Design the support inside a carbon arm tube where a drone's motor pod is clamped on. The tube is 30 mm outside and 28 mm inside. Measured inward from its outer end, the clamp covers it as far as 42 mm, and four M3 screws tightened to 0.5 N m squeeze it with about 3.3 kN in all. A 3 mm pin, 21.5 mm from the end, passes through clamp and tube on their top side only and must be held tight by this part alone, to keep the motor upright. Beyond the tube's end there are 2 mm before the pod's wall, within a 30 mm bore. A cable whose plug needs a 20 mm opening is threaded through afterwards. Outdoor use, 3,000 a year.

The tube's wall is only 1 mm, and the clamp could crush it. A bonded sleeve of 6061-T6 backs it up. It is turned from drawn tube, so little metal is cut away, and then anodised, because bare aluminium corrodes against wet carbon.

The sleeve is 27.8 mm outside, which leaves 0.1 mm for glue. It reaches 45 mm into the tube, 3 mm past the clamp's inner edge, so the whole squeeze lands on supported carbon. The 25 mm bore lets the plug through and leaves a 1.4 mm wall.

A head 29.6 mm across and 1 mm thick stops on the tube's end and sets the depth without a gauge. It takes half of the 2 mm gap and stays inside the clamp's bore. The other end has a 0.5 mm chamfer to lead it in.

The pin's hole is reamed to 2.98 mm in a jig, for a tight fit.

CAD program (FreeCAD, mm):

```python
"""Tube liner. z = 0 is its inner end, the tube's outer end is at z = 45, and the arm's top lies toward -X."""

import FreeCAD as App
import Part
from FreeCAD import Vector

MOTOR_AT = 503  # along the arm
TUBE_L = 450
TUBE_FROM = 3
COLLAR_D = 36.4
PIN_SEAT = 2.98
TUBE_END = TUBE_FROM + TUBE_L - MOTOR_AT
CLAMP_X = (-84, -59)
LINER, LINER_HEAD, POD_PIN_AT = (27.8, 25, 45), (29.6, 1), sum(CLAMP_X) / 2  # backs the carbon under the clamp, and stops on the tube's end


def pin_hole(d, along):
    """In a ring that is built about the arm's axis as its z: the hole for a pin, toward the arm's top."""
    return Part.makeCylinder(d / 2, COLLAR_D, Vector(-COLLAR_D, 0, along), Vector(1, 0, 0))


LINER_FROM = TUBE_END - LINER[2]

d, bore, length = LINER
liner = Part.makeCylinder(d / 2, length)
liner = liner.makeChamfer(0.5, [e for e in liner.Edges if e.CenterOfMass.z < 0.01])
head = Part.makeCylinder(LINER_HEAD[0] / 2, LINER_HEAD[1], Vector(0, 0, length))
liner = liner.fuse(head).removeSplitter()
liner = liner.cut(Part.makeCylinder(bore / 2, length + LINER_HEAD[1] + 2, Vector(0, 0, -1)))
liner = liner.cut(pin_hole(PIN_SEAT, POD_PIN_AT - LINER_FROM))

result = liner
Part.show(result)
```
